Closes the front of a 12 mm air cylinder, guides its rod and stops its piston. Depths are from the body's front face.

- Rod: 6 mm e8, hard chromed, up to 500 mm/s. Side loads are carried elsewhere.
- Seat in the body: 13 mm bore to a depth of 5, then a 30° cone down to the 12 mm bore.
- A snap ring fills 1 to 2. It has to spring into its groove with the cover already in place.
- The piston group lands on the cover's inner end at 9, with a flat ring 9.7 mm across and up to 170 N.
- An air hole enters the bore from 9.1 on and must stay open.
- Seals to carry: lip seal 6 x 9 x 2.2 (heel 8.8 across) for the rod, O-ring 11 x 1 for the seat. Pressure from inside, 1.5 MPa at proof.
- Seals must be replaceable by hand. 10,000 a year.

Every surface is round about one axis, so I turn it from 6061-T6 bar, with guide, nose, flange and both glands in one chucking to keep them true. Hard anodising makes the guide a bearing surface, and saves a bush.

It's 6.7 long, from 2.3 to 9, which leaves 0.3 mm for the snap ring to go in. The 12.9 flange fits the seat, a matching cone rests on the body's, and an 11.9 nose pilots in the bore.

The O-ring groove is 11.4 across, so the 1 mm cord has 0.8 mm of room: a fifth of squeeze. The lip seal's gland is half open. The seal is pushed straight in, heel first, through a lip of 8 mm, and springs out behind it to 9. Pressure then holds it on the full front wall. That lip's mouth opens to 8.35, so the piston's 9.7 mm ring still lands on metal, at 170 N over 19 mm², or 9 MPa. But the mouth is 0.45 mm narrower than the seal's 8.8 heel, which would catch on the end face. So the seal has to be pushed in through a sleeve that sits over the nose and tapers from 9.5 to 8 mm, with a 7.8 mm plunger. Both work by hand.

CAD program (FreeCAD, mm):

```python
"""Rod cover. Guides the rod and carries the rod seal and the O-ring. Origin: middle of the outer face, 2.3 behind the body's front face; +Z is the way the rod runs out."""

from math import radians, tan

import FreeCAD as App
import Part
from FreeCAD import Vector

BORE = 12
LEAD_ANGLE = 30  # to the axis, of the seat's cone and of the lead-in to the rod seal's gland
LEAD_SLOPE = tan(radians(LEAD_ANGLE))
LEAD_IN = 0.3
EDGE_BREAK = 0.15
SEAT_D = 13
SEAT_DEPTH = 5  # where the body's cone begins
RING_LIP = 1
RING_T = 1
ROD_SIZE = 6
COVER_FLOAT = 0.3  # room for the snap ring to go in; the air takes it up, which adds to the stroke
COVER_AT = RING_LIP + RING_T + COVER_FLOAT
COVER_END = 9  # from the front face
COVER_L = COVER_END - COVER_AT
COVER_D = SEAT_D - 0.1  # 0.05 of play with both anodised
COVER_NOSE_D = BORE - 0.1  # pilots in the bore with the same play
COVER_FLANGE_L = SEAT_DEPTH - COVER_AT + (SEAT_D - COVER_D) / 2 / LEAD_SLOPE  # the cone behind it lies on the seat's
COVER_NOSE_AT = COVER_FLANGE_L + (COVER_D - COVER_NOSE_D) / 2 / LEAD_SLOPE
GUIDE_D = ROD_SIZE + 0.03  # 6 H8 once anodised
ROD_GLAND_D = 9
ROD_GLAND_W = 2.65
GLAND_LIP_D = 8  # the gland is half open to the pressure side: the seal is pushed in heel first, and springs out behind this lip
GLAND_LIP_L = 0.8
ROD_GLAND_AT = COVER_L - GLAND_LIP_L - ROD_GLAND_W  # the guide's length
ORING_GLAND_AT = 0.8
ORING_GLAND_D = 11.4
ORING_GLAND_W = 1.5

# half section: radius and z
half = [
    # guide
    (GUIDE_D / 2 + EDGE_BREAK, 0),
    (GUIDE_D / 2, -EDGE_BREAK),
    (GUIDE_D / 2, EDGE_BREAK - ROD_GLAND_AT),
    (GUIDE_D / 2 + EDGE_BREAK, -ROD_GLAND_AT),
    # rod seal's gland and its lip
    (ROD_GLAND_D / 2, -ROD_GLAND_AT),
    (ROD_GLAND_D / 2, -ROD_GLAND_AT - ROD_GLAND_W),
    (GLAND_LIP_D / 2, -ROD_GLAND_AT - ROD_GLAND_W),
    (GLAND_LIP_D / 2, LEAD_IN - COVER_L),
    (GLAND_LIP_D / 2 + LEAD_IN * LEAD_SLOPE, -COVER_L),
    # nose
    (COVER_NOSE_D / 2 - LEAD_IN, -COVER_L),
    (COVER_NOSE_D / 2, LEAD_IN - COVER_L),
    (COVER_NOSE_D / 2, -COVER_NOSE_AT),
    # flange with the O-ring's gland
    (COVER_D / 2, -COVER_FLANGE_L),
    (COVER_D / 2, -ORING_GLAND_AT - ORING_GLAND_W),
    (ORING_GLAND_D / 2, -ORING_GLAND_AT - ORING_GLAND_W),
    (ORING_GLAND_D / 2, -ORING_GLAND_AT),
    (COVER_D / 2, -ORING_GLAND_AT),
    (COVER_D / 2, -EDGE_BREAK),
    (COVER_D / 2 - EDGE_BREAK, 0),
]
points = [Vector(r, 0, z) for r, z in half]
profile = Part.Face(Part.makePolygon(points + points[:1]))
cover = profile.revolve(Vector(0, 0, 0), Vector(0, 0, 1), 360)

result = cover
Part.show(result)
```
